A plastic fog chamber and its lid are to be closed and tested on the bench, then slid into a robot as one unit, which weighs about 4.5 kg with its liquid. This part lies under the chamber's rim and takes the screws that close it. From the chamber's centre, in mm, with y rearward: the basin is 186 x 206 outside just under its rim, with corners of radius 25, and hangs down through the part; its rim is 214 x 234 and 3 thick. Eight M4 lid screws come from above at (±101, ±55) and (±48, ±111), reach 5 mm below the rim, and squeeze a foam seal evenly. The unit rests on a 2 mm sheet shelf that is open to the rear, so the rear side bridges a gap of 189. Two M4 screws from below, at (±102, 98), fix it there. Damp, mildly acid air surrounds it. 300 a year.

Screws into a thin plastic rim would strip, and the rim would sag between them, so the seal would leak. A steel ring gives the threads and keeps the rim flat.

It is laser cut from 6 mm S235 and tapped M4. The lid screws find 5 mm of thread, more than their own diameter, and the two from below find 4 mm. In sheet under 5 mm the lid screws' ends would stand out below and keep the frame from lying flat on the shelf.

Outside it measures 220 x 240, 3 mm beyond the rim all round. The window is 189 x 209 with corners of 26, which leaves the basin 1.5 mm on each side. All four bars are 15.5 wide, with the holes close to their middle. The rear bar bridges the shelf's gap: even half the filled unit's weight, 22 N at mid-span, bends it by only 22 × 189/4 / 93 = 11 MPa. Powder coating, masked at the threads, keeps the damp off the rest. The threads stay bare steel, so all ten screws go in greased, or they would rust tight.

The part in CadQuery (millimetres):

```python
"""Chamber frame. Takes the lid's screws, so that chamber and lid are shut on the bench and go in as one unit."""

import cadquery as cq

CHAMBER_Y = 40
CHAMBER_W = 180
CHAMBER_L = 200
CHAMBER_T = 3
CHAMBER_FLANGE = 17
FRAME_T = 6
FRAME_SCREW_AT = (102, 138)
LID_SCREWS = [(x, CHAMBER_Y + y) for s in (-1, 1) for t in (-1, 1) for x, y in ((s * 101, t * 55), (s * 48, t * 111))]
LOW = (True, True, False)


def both(x, y):
    return [(-x, y), (x, y)]


def rounded_plate(w, l, r):
    return cq.Workplane("XY").box(w, l, FRAME_T, centered=LOW).edges("|Z").fillet(r)


FRAME_SCREWS, CHAMBER_WAY = both(*FRAME_SCREW_AT), (CHAMBER_W + 2 * CHAMBER_T + 3, CHAMBER_L + 2 * CHAMBER_T + 3, 26)
on_chamber = lambda places: [(x, y - CHAMBER_Y) for x, y in places]
FLANGE_W, FLANGE_L = CHAMBER_W + 2 * CHAMBER_FLANGE, CHAMBER_L + 2 * CHAMBER_FLANGE

result = (
    rounded_plate(FLANGE_W + 6, FLANGE_L + 6, 8)
    .cut(rounded_plate(*CHAMBER_WAY))
    .faces(">Z")
    .workplane(origin=(0, 0, FRAME_T))
    .pushPoints(on_chamber(LID_SCREWS + FRAME_SCREWS))
    .hole(4)
)
```
